- Job: turns the drive through 90° at 1:1 between two crossing shafts in a helicopter gearbox. Both shafts carry the same gear.
- Datum: the point where the shaft axes cross. Distances run along the gear's own shaft.
- Shaft: journal 17.006 mm, with two opposite keys, 5 mm wide and 16 mm long, standing 2 mm proud and centred at 28.4 mm.
- Axial stops: a collar or washer, 20 mm across, at 20 mm; a shim, 24 mm across, at 37 mm.
- Room: round chamber of 33 mm radius. On one of the shafts a fixed bearing sleeve, 40 mm in bore and 66 mm across, has its face at 33 mm.
- A Hall sensor 6 mm across looks at the teeth at 28.4 mm. Its tip is 32.5 mm from the axis.
- Load: 35 Nm at 2,844 rpm, one direction, in an oil bath.
- Quantity: 40 a year.

At 35 Nm the teeth need a hard face and a tough core, so the gear is 16MnCr5, turned, milled, broached for its keyways and case-hardened. Hardening can move the bore by more than its press fit allows, so the bore is ground to size last. Straight teeth can be milled without a gear machine, which suits 40 a year.

Twenty-four teeth of module 2.5 give a 60 mm pitch circle. The tips reach 31.6 mm radius, which leaves 1.4 mm to the chamber and 0.9 mm to the sensor. The shoulder behind the teeth is faced back to 32.5 mm, which leaves 0.5 mm to the fixed sleeve. Left 4 mm under the pitch cone, it would stand at 32.83 mm, only 0.17 mm from the sleeve; errors of 0.1 mm each on gear, sleeve and case can use that up, and the gear would rub. The face is 14 mm wide. At its middle the radius is 25 mm, so the teeth push with 35 / 0.025 = 1,400 N. Bending at the root is 1,400 / (14 × 2.09 × 0.37) = 129 MPa, low for this steel.

The 16.99 mm bore is a light press on the journal, so the gear can't fret. Two keyways share the torque. A hub 30 mm across leaves 4.2 mm over each keyway and carries the back face to the shim.

The model, in CadQuery:

```python
"""Mitre gear."""

import math
import cadquery as cq

LEAD_IN = 0.5
BEVEL_M, BEVEL_ADD, BEVEL_DED, BACKLASH = 2.5, 2.25, 2.75, 0.24
MITRE = (24, 24, 90, 14)  # teeth, mate, shaft angle, face
MITRE_FRONT = 20
MITRE_BACK = 37
MITRE_SHOULDER = 32.5  # behind the teeth, 0.5 clear of the fixed sleeve
MITRE_BORE = 16.99


def keyway_top(bore, key):
    return bore / 2 + key[0] - key[2] + 0.3


LONG_KEY = (5, 16, 3)


def cone_of(gear):
    """A bevel gear's pitch angle in radians, and its cone distance."""
    teeth, mate, shaft_angle, _ = gear
    shaft = math.radians(shaft_angle)
    angle = math.atan2(math.sin(shaft), mate / teeth + math.cos(shaft))
    return angle, BEVEL_M * teeth / 2 / math.sin(angle)


def on_cone(gear, height, size=1):
    """Radius and z of the point that stands so high over the pitch cone at the teeth's heel, scaled toward the apex."""
    angle, distance = cone_of(gear)
    return size * (distance * math.sin(angle) + height * math.cos(angle)), size * (distance * math.cos(angle) - height * math.sin(angle))


def toe(gear):
    _, _, _, face = gear
    return 1 - face / cone_of(gear)[1]


def gap_edge(pitch_r, module, radius, thinner):
    """Half the angle of the gap between 20 degree involute teeth, at a radius."""
    def involute(r):
        a = math.acos(min(pitch_r * math.cos(math.radians(20)) / r, 1))
        return math.tan(a) - a
    return (math.pi * module / 2 + thinner) / 2 / pitch_r - involute(pitch_r) + involute(radius)


def bevel_flank(gear, count=6):
    """Points (across, height over the pitch cone) up one flank of a gap at the heel, from the root to above the tip."""
    angle, distance = cone_of(gear)
    pitch_r = distance * math.tan(angle)
    radii = [pitch_r - BEVEL_DED + (BEVEL_DED + BEVEL_ADD + 0.4) * k / count for k in range(count + 1)]
    return [(r * math.sin(a := gap_edge(pitch_r, BEVEL_M, r, BACKLASH / 2)), r * math.cos(a) - pitch_r) for r in radii]


def bevel_gaps(gear, first):
    """The gaps between a bevel gear's teeth; the first lies that many pitches from +x."""
    teeth = gear[0]
    angle, _ = cone_of(gear)

    def section(size):
        r, z = on_cone(gear, 0, size)
        plane = cq.Plane(origin=(r, 0, z), xDir=(0, 1, 0), normal=(-math.sin(angle), 0, -math.cos(angle)))
        left, right = ([(s * size * u, size * v) for u, v in bevel_flank(gear)] for s in (1, -1))
        top = size * (BEVEL_ADD + 1.5)
        return (
            cq.Workplane(plane)
            .spline(left)
            .lineTo(left[-1][0], top)
            .lineTo(right[-1][0], top)
            .lineTo(*right[-1])
            .spline(right[-2::-1], includeCurrent=True)
            .close()
            .val()
        )

    gap = cq.Solid.makeLoft([section(toe(gear) - 0.05), section(1.05)], True)
    return [gap.rotate(cq.Vector(0, 0, 0), cq.Vector(0, 0, 1), 360 * (k + first) / teeth) for k in range(teeth)]


# half section (radius, z), with the lead-in chamfers drawn in
MITRE_BLANK = [
    (MITRE_BORE / 2, MITRE_FRONT + LEAD_IN),
    (MITRE_BORE / 2 + LEAD_IN, MITRE_FRONT),
    (sum(on_cone(MITRE, BEVEL_ADD, toe(MITRE))) - MITRE_FRONT, MITRE_FRONT),
    on_cone(MITRE, BEVEL_ADD, toe(MITRE)),
    on_cone(MITRE, BEVEL_ADD),
    (sum(on_cone(MITRE, 0)) - MITRE_SHOULDER, MITRE_SHOULDER),
    (15, MITRE_SHOULDER),
    (15, MITRE_BACK - LEAD_IN),
    (15 - LEAD_IN, MITRE_BACK),
    (MITRE_BORE / 2 + LEAD_IN, MITRE_BACK),
    (MITRE_BORE / 2, MITRE_BACK - LEAD_IN),
]

# the two keyways lie opposite each other, so one bar cuts both
gear = (
    cq.Workplane("XZ")
    .polyline(MITRE_BLANK)
    .close()
    .revolve(360, (0, 0), (0, 1))
    .cut(cq.Workplane("XY").box(2 * keyway_top(MITRE_BORE, LONG_KEY), LONG_KEY[0], 200))
)

result = cq.Workplane(obj=gear.val().cut(*bevel_gaps(MITRE, 0.5)).clean())
```
